An air cylinder of 63 mm bore, working at 6 bar, turns the levers that release scaffold posts one by one, and this lug anchors its rear pin to the frame. Taking the pin's axis as datum, the lug sits on the vertical face of a 100 mm square steel tube whose top is 10 mm below the axis and whose underside is 110 mm below it. The pin is a 16 mm shoulder screw with an M12 thread 18 mm long, and the cylinder's eye is centred 25 mm in front of the lug; a welded block, 50 mm wide and 25 to 55 mm below the axis, joins the lug to a second cheek that bears the pin's other end. The thrust is 1.9 kN, up or down, at every post; two lugs are needed a year.

The M12 thread is 18 mm long, so the plate is 20 mm thick and takes all of it; no nut is needed behind it.

The thrust acts 25 mm in front of the lug, so 45 mm from the tube, and tries to peel the lug off with 1.9 × 45 = 86 N m. The lug therefore reaches far down the tube, to 98 mm below the pin. That gives 88 mm of overlap, and leaves 12 mm of tube below for the weld and clear of the tube's rounded corner. It is 90 mm wide at the foot, for weld length, and narrows to 52 mm at the top, just wider than the 50 mm block. The top corners are rounded by 18 mm round the pin.

S235 plate is laser cut, and the hole is then drilled and tapped in a jig so that the pin stands square.

The model, in CadQuery:

```python
"""Escapement cylinder lug."""

import math
import cadquery as cq

TUBE = 100
LOW = 250
BED = 750
SHEET_T = 3
PAD_T = 15
BED_FACE = BED + SHEET_T
PAD_FACE = BED_FACE + PAD_T
ISO = {63: (75, 121, 40.5, 56.5, 8, 20, 37, 16, 32, 32), 80: (94, 128, 43, 72, 10, 25, 46, 20, 40, 36)}
ROD_END = {63: (16, 21, 38, 64, 8), 80: (20, 25, 46, 77, 10)}  # ISO 8139: bore, width, head, reach, lock nut
BLOCK_H = 49.2
SHAFT_Z = PAD_FACE + BLOCK_H
ROCKERS = {"Arm": (80, 200, 137.5, -45), "Kicker": (63, 20, 135, -25), "Escapement": (63, 200, 135, -45)}  # bore, stroke, the crank's length and its angle at rest
CYLINDER_X = 110
CYLINDER_LUG_T = 20


def sin(angle):
    return math.sin(math.radians(angle))


def cos(angle):
    return math.cos(math.radians(angle))


def rocker_pins(kind):
    """The cylinder's rear pin and the crank's pin, from the shaft, with the rod drawn in."""
    bore, stroke, reach, angle = ROCKERS[kind]
    closed = ISO[bore][9] + ISO[bore][1] + stroke + ISO[bore][6] + ROD_END[bore][4] + ROD_END[bore][3]
    pin = cq.Vector(reach * cos(angle), 0, reach * sin(angle))
    return cq.Vector(CYLINDER_X, 0, pin.z - math.sqrt(closed ** 2 - (CYLINDER_X - pin.x) ** 2)), pin


kind = "Escapement"

low = LOW - TUBE + 12 - SHAFT_Z - rocker_pins(kind)[0].z
lug = (
    cq.Workplane("XY")
    .polyline([(-45, low), (45, low), (26, 20), (-26, 20)])
    .close()
    .extrude(CYLINDER_LUG_T)
    .edges("|Z").edges("<Y").fillet(5)
    .edges("|Z").edges(">Y").fillet(18)
    .faces(">Z").workplane(origin=(0, 0, 0))
    .hole(12)
)

result = lug
```
